Forty thousand a year of a small clamping cap, please. Each quadcopter has four, and they hold its plastic canopy down on steel posts.

The cap stands in a round well, 13.1 mm across, with a rounded gutter, 1.3 mm wide, at the foot of its wall. Take the well's floor as zero. The floor is 1.3 mm thick with a 3.8 mm hole. Under it is the post, with a hexagonal head 7 mm across flats, tapped M3 for 7 mm. The screw is an M3 x 10 button head, 5.7 mm across and 1.65 mm high, tightened to about 300 N. It needs at least 4 mm of thread and must not touch the bottom.

Propeller blades pass 17 mm above the floor. The screw head shouldn't stand proud, where straps or grass could catch it. Outdoor use, 0 to 40 °C.

The 300 N sits under a small screw head: on the ring between 5.7 and 3.4 mm, 16 mm² in all, it makes 18 MPa. Glass-filled nylon, PA6-GF30, carries that without creeping loose as a soft plastic would. The cap is a simple injection moulding, parted at its underside.

At 12.5 mm across it has 0.3 mm of air all round in the well and presses the flat floor inside the gutter onto the post's 7 mm head, over about twice the area under the screw's head. It is 6 mm high, well below the blades. A pocket 2.6 mm deep sinks the 1.65 mm head out of reach of straps.

Below the pocket 3.4 mm of cap remain, so the screw enters the post by 10 - 3.4 - 1.3 = 5.3 mm: more than the 4 mm asked, and short of the 7 mm tapped. The top edge is rounded to 1 mm, and the side has 1° of draft.

CAD program (build123d, mm):

```python
"""Corner cap."""

import math
from build123d import *

DRAFT = 1
SLOPE = math.tan(math.radians(DRAFT))
CAP_D, CAP_H, CAP_SINK = 12.5, 6, 2.6

r = CAP_D / 2
with BuildPart() as cap:
    with BuildSketch(Plane.XZ):
        Polygon((1.7, 0), (r, 0), (r - CAP_H * SLOPE, CAP_H), (3.15, CAP_H), (3.1, CAP_H - CAP_SINK), (1.7, CAP_H - CAP_SINK), align=None)
        fillet(vertices().group_by(Axis.Y)[-1].sort_by(Axis.X)[-1], 1)
    revolve(axis=Axis.Z)

result = cap.part
```
